- Fixed upper half of a small swivel caster under a robot car. The swivel is the z axis; z = 0 is the seat of four standoffs on top.
- M3 screws come from below into the standoffs, on a 30 x 23 mm pattern. Their heads are 2.4 mm high.
- Sixteen loose 3 mm balls run below, on a circle of 17 mm, centres at z = -3.7.
- The turning fork's flat top lies at z = -4.15 and sweeps under the screw heads.
- A pivot rivet has a 5 mm shoulder that ends at z = -3.25, and a 4 mm tail to be upset on top.
- The roller bears 3.5 N, 15 mm off the swivel. This loads the near balls with about 6 N and pulls the rivet with about 3 N.
- Dry floors indoors. 20,000 a year.

Balls need a firm, smooth track and the rivet needs metal to be upset against, so the plate is 0.8 mm steel, DC01, zinc plated. At this volume it is blanked and pressed, then trimmed and pierced.

The middle is dished. This puts the flat round the raceway at z = -3.25, where the rivet's shoulder ends, while the flange stays up at the standoffs. Without the dish the screw heads would strike the fork; with it they pass 0.95 mm above. The upset rivet also stays below the plate's top.

The raceway is a pressed groove of 1.52 mm radius, just wider than the balls. It guides them without a cage.

The outline follows the four holes with 4.2 mm corners, 38.4 x 31.4 mm overall, and is drawn in a little at the two short sides. The holes are 3.8 mm, which takes up the scatter of four standoffs. The rivet's hole is 4.1 mm.

CAD program (FreeCAD, mm):

```python
"""Caster plate."""

import math
import FreeCAD as App
import Part
from FreeCAD import Vector

CASTER_HOLES = (30, 23)
CASTER_HOLE_D = 3.8
CASTER_T, CASTER_EAR, CASTER_WAIST, DISH_R = 0.8, 4.2, 1.5, (12.8, 14.6)
RACE_R = 8.5
RACE_Z = -3.7
RACE_GAP = 0.9
BALL_D = 3
KINGPIN_TAIL = 4


def grid(pitch, at=(0, 0)):
    return [(at[0] + i * pitch[0] / 2, at[1] + j * pitch[1] / 2) for i in (1, -1) for j in (1, -1)]


def line(a, b):
    return Part.LineSegment(a, b).toShape()


def arc(a, b, c):
    return Part.Arc(a, b, c).toShape()


def race_line(inset, reach):
    """Edges of a face of the plate from the axis outward: 0 is the balls' face, CASTER_T the other."""
    groove, ease, land = BALL_D / 2 + 0.02, 2.4, RACE_GAP / 2
    turn = math.acos((land + ease) / (groove + ease))
    foot = (groove + ease) * math.sin(turn)

    def at(r, h):
        return Vector(r, 0, RACE_Z + h)

    def on_ease(way, part):
        return at(RACE_R + way * (foot - (ease - inset) * math.sin(part * turn)), land + ease - (ease - inset) * math.cos(part * turn))

    # the plate rises to its flange
    rise = math.atan2(-CASTER_T - RACE_Z - land, DISH_R[1] - DISH_R[0])
    shift = (CASTER_T - inset) * math.tan(rise / 2)
    slope = Vector(math.cos(rise), 0, math.sin(rise))
    across = Vector(math.sin(rise / 2), 0, -math.cos(rise / 2))
    low = at(DISH_R[0] + shift, land + inset)
    high = Vector(DISH_R[1] + shift, 0, inset - CASTER_T)
    r_low, r_high = 2.4 - inset, 1.6 + inset
    t_low, t_high = r_low * math.tan(rise / 2), r_high * math.tan(rise / 2)

    low_start = low - Vector(t_low, 0, 0)
    low_mid = low_start + Vector(0, 0, r_low) + across * r_low
    low_end = low + slope * t_low
    high_start = high - slope * t_high
    high_end = high + Vector(t_high, 0, 0)
    high_mid = high_end - Vector(0, 0, r_high) - across * r_high

    return [
        line(at(0, land + inset), on_ease(-1, 0)),
        arc(on_ease(-1, 0), on_ease(-1, 0.5), on_ease(-1, 1)),
        arc(on_ease(-1, 1), at(RACE_R, groove + inset), on_ease(1, 1)),
        arc(on_ease(1, 1), on_ease(1, 0.5), on_ease(1, 0)),
        line(on_ease(1, 0), low_start),
        arc(low_start, low_mid, low_end),
        line(low_end, high_start),
        arc(high_start, high_mid, high_end),
        line(high_end, Vector(reach, 0, inset - CASTER_T)),
    ]


def race_body(reach=30):
    """All that lies between the two faces of the plate."""
    lower, upper = race_line(0, reach), race_line(CASTER_T, reach)
    outer = line(Vector(reach, 0, -CASTER_T), Vector(reach, 0, 0))
    land = RACE_Z + RACE_GAP / 2
    inner = line(Vector(0, 0, land + CASTER_T), Vector(0, 0, land))
    face = Part.Face(Part.Wire(lower + [outer] + upper[::-1] + [inner]))
    return face.revolve(Vector(0, 0, 0), Vector(0, 0, 1), 360)


def caster_plate_outline(z0, z1):
    """The plate's plan, extruded from z0 to z1."""
    x, y = CASTER_HOLES[0] / 2, CASTER_HOLES[1] / 2
    plan = Part.makeBox(2 * (x + CASTER_EAR), 2 * (y + CASTER_EAR), z1 - z0, Vector(-x - CASTER_EAR, -y - CASTER_EAR, z0))
    corners = [e for e in plan.Edges if e.BoundBox.ZLength > (z1 - z0) / 2]
    plan = plan.makeFillet(CASTER_EAR, corners)
    hollow = ((y - 1) ** 2 + CASTER_WAIST ** 2) / (2 * CASTER_WAIST)
    centre = x + CASTER_EAR - CASTER_WAIST + hollow
    return plan.cut([Part.makeCylinder(hollow, z1 - z0 + 2, Vector(side * centre, 0, z0 - 1)) for side in (1, -1)])


plate = caster_plate_outline(-5, 1).common(race_body())
holes = [Part.makeCylinder((KINGPIN_TAIL + 0.1) / 2, 10, Vector(0, 0, -5))]
holes += [Part.makeCylinder(CASTER_HOLE_D / 2, 10, Vector(x, y, -5)) for x, y in grid(CASTER_HOLES)]
plate = plate.cut(holes)

result = plate
Part.show(result)
```
